Two hoses of 12 mm run side by side, 18 mm apart, over a pulley on a forklift's crosshead; a second pulley of the same design carries a 10 mm cable. Design one pulley for both places, 120 a year. It turns on a fixed steel shaft of 24.8 mm, in a space 38.4 mm wide at the hoses and 39 mm at the cable. Guards pass over the shaft's axis, at 78 mm for the hoses and at 72 mm for the cable. The hoses may not flex tighter than 60 mm at their centre line. They move at 50 mm/s and load the shaft with about 400 N, in paper dust and without regular greasing.

Slow turning under a light load suits a plain bore. At 400 N over 25 × 38 mm the pressure is 0.4 MPa, and the pulley turns at about 7 rpm. Acetal runs dry on steel under those conditions, so there is no bearing or bush to fit.

The grooves' root is 117 mm, which bends a 12 mm hose at (117 + 12) / 2 = 64.5 mm. The rim is 139 mm, so the grooves are 11 mm deep and the rim still passes 2.5 mm under the lower guard.

Two grooves, each 15 mm wide, lie 9 mm either side of the middle. That gives a hose 1.5 mm on each side, and leaves a 3 mm wall between them and 2.5 mm flanges outside. The width is 38 mm and the bore 25.1 mm, so it turns freely in both places.

It is turned from acetal rod.

CAD program (FreeCAD, mm):

```python
"""Hose pulley."""

import FreeCAD as App
import Part
from FreeCAD import Vector


def about(middle, half):
    return middle - half, middle + half


PULLEY_D, PULLEY_W, PULLEY_BORE, PULLEY_GROOVES, PULLEY_ROOT = 139, 38, 25, about(0, 9), 117


def ring(outer, inner, low, high):
    """A round ring about z, from its diameters and end heights."""
    height = high - low
    base = Vector(0, 0, low)
    return Part.makeCylinder(outer / 2, height, base).cut(Part.makeCylinder(inner / 2, height, base))


half, bore = PULLEY_W / 2, PULLEY_BORE + 0.1
grooves = [ring(PULLEY_D + 2, PULLEY_ROOT, z - 7.5, z + 7.5) for z in PULLEY_GROOVES]

result = ring(PULLEY_D, bore, -half, half)
for groove in grooves:
    result = result.cut(groove)

Part.show(result)
```
